An animated head of 1.3 kg is built between two side plates. This is the left one. Points are (forward, up) in mm from the nod pivot.

- Pivots and pillars, M4 screws: (0, 0), (8, 37), (18, 121), (−36, 117).
- Eye holder: screws of 2.9 at (38, 13), (27, 13). Its 4.3 bores at (48, 13), (19, 13) must set it within 0.6°.
- Skull, M3 screws from outside: (50, 109), (21, 136), (−53, 103), (−53, 47).
- Servo shafts, each case reaching upward: standard, 40.4 × 20, at (−28.4, 66), pulling 125 N; micro, 22.8 × 12.2, at (3, 61) and (37.9, 108.1). The case's lower end, where the lead leaves, is 10.1 below the standard shaft and 6.1 below the micro ones. Ear screws, centred on the case, are M3, 49.5 apart along it and 10 across, and M2, 27.8 apart along it.
- Moving eyes need the space more than 22 forward, between 25 and 85 up.

Indoors; 300 a year.

All the interfaces lie in one plane, so one flat plate can carry them, laser cut from 3 mm aluminium 5052. That thickness gives an M3 thread six turns, enough for servo ears and skull screws without nuts, and keeps weight off the neck.

Each servo sits in a window 0.5 mm longer and 0.2 mm wider than its case, with a notch for its lead. The micro servos have a screw in the lead's way. Their windows are 4.5 mm wider to one side, so the servo goes in aside and slides home.

Two 4 mm reamed holes take dowels for the eye holder. With 0.3 mm of play over 29 mm, it can turn by 0.6° at most. Its screws have 3.2 mm clearance holes and only clamp.

The outline is a C open to the front: a low tongue under the eyes for their holder, a lobe above them for one micro servo, and the rest behind. Corners are rounded to 4 mm.

The model, in CadQuery:

```python
"""Left head plate. x points backward and y up, from a point 1503 below the nod pivot; z = 0 is the inner face."""

import math
import cadquery as cq


class Servo:
    def __init__(self, length, width, along, across, end, screw):
        self.length = length
        self.width = width
        self.along = along
        self.across = across
        self.end = end
        self.screw = screw


class Linkage:
    def __init__(self, pin, length, slant, horn):
        self.pin = pin
        self.length = length
        self.slant = slant
        self.horn = horn


SERVO_PLAY = 0.2
PLATE_T = 3
NOD = (0, 1503)
JAW = (-8, 1540)
FRAME_POSTS = [NOD, JAW, (-18, 1624), (36, 1620)]
SKULL_SCREWS = {-1: [(-50, 1612), (-21, 1639)], 1: [(53, 1606), (53, 1550)]}
MUZZLE_SCREWS = [(-38, 1516), (-27, 1516)]
MUZZLE_DOWELS = [(-48, 1516), (-19, 1516)]
DOWEL = (4, 8)
STANDARD = Servo(length=40.4, width=20, along=49.5, across=10, end=10.1, screw=3)
MICRO = Servo(length=22.8, width=12.2, along=27.8, across=0, end=6.1, screw=2)
HORN = 16
LEAD_NOTCH = (3, 4.5)  # in a servo's window, deep and wide
NOD_LINK = Linkage((28, 1503), 68, 76, 0)
TILT_LINK = Linkage((-52, 1548), 49, 0, -90)
LID_LINK = Linkage((-52, 1588), 28, 25, -45)
HEAD_PLATE = [(-8, 1494), (8, 1494), (14, 1520), (40, 1540), (59, 1544), (59, 1612), (44, 1630), (18, 1644), (-27, 1644), (-30, 1634), (-44, 1634), (-56, 1616), (-56, 1604), (-44, 1592),
              (-20, 1592), (-20, 1524), (-54, 1522), (-54, 1510), (-14, 1508)]


def polar(start, length, angle):
    return start[0] + length * math.cos(math.radians(angle)), start[1] + length * math.sin(math.radians(angle))


def ear_holes(servo):
    mid = servo.end - servo.length / 2
    return [(mid + s * servo.along / 2, y) for s in (-1, 1) for y in sorted({-servo.across / 2, servo.across / 2})]


def servo_cutout(servo, hole):
    """The window for a servo's case, its screw holes, and a notch for its lead. Where one screw stands in the lead's way, the servo goes in to one side and is then slid home."""
    deep, wide = LEAD_NOTCH
    aside = 0 if servo.across else wide
    return (
        cq.Sketch()
        .push([(servo.end - servo.length / 2, aside / 2)])
        .rect(servo.length + 0.5, servo.width + SERVO_PLAY + aside)
        .reset()
        .push([(servo.end, aside)])
        .rect(2 * deep, wide)
        .reset()
        .push(ear_holes(servo))
        .circle(hole / 2)
        .reset()
        .clean()
    )


def horn_pin(linkage):
    return polar(linkage.pin, linkage.length, linkage.slant)


def servo_axis(linkage):
    return polar(horn_pin(linkage), -HORN, linkage.horn)


servos = [(STANDARD, NOD_LINK), (MICRO, TILT_LINK), (MICRO, LID_LINK)]
dowels = MUZZLE_DOWELS

plate = cq.Workplane("XY").polyline(HEAD_PLATE).close().extrude(PLATE_T).edges("|Z").fillet(4)

for servo, linkage in servos:
    x, y = servo_axis(linkage)
    plane = cq.Plane(origin=(x, y, 0), xDir=(0, -1, 0), normal=(0, 0, 1))
    window = cq.Workplane(plane).placeSketch(servo_cutout(servo, servo.screw)).extrude(PLATE_T)
    plate = plate.cut(window)

for spots, d in ((FRAME_POSTS, 4.3), (MUZZLE_SCREWS, 3.2), ([*SKULL_SCREWS[-1], *SKULL_SCREWS[1]], 3), (dowels, DOWEL[0])):
    plate = plate.cut(cq.Workplane("XY").pushPoints(spots).circle(d / 2).extrude(PLATE_T))

result = plate
```
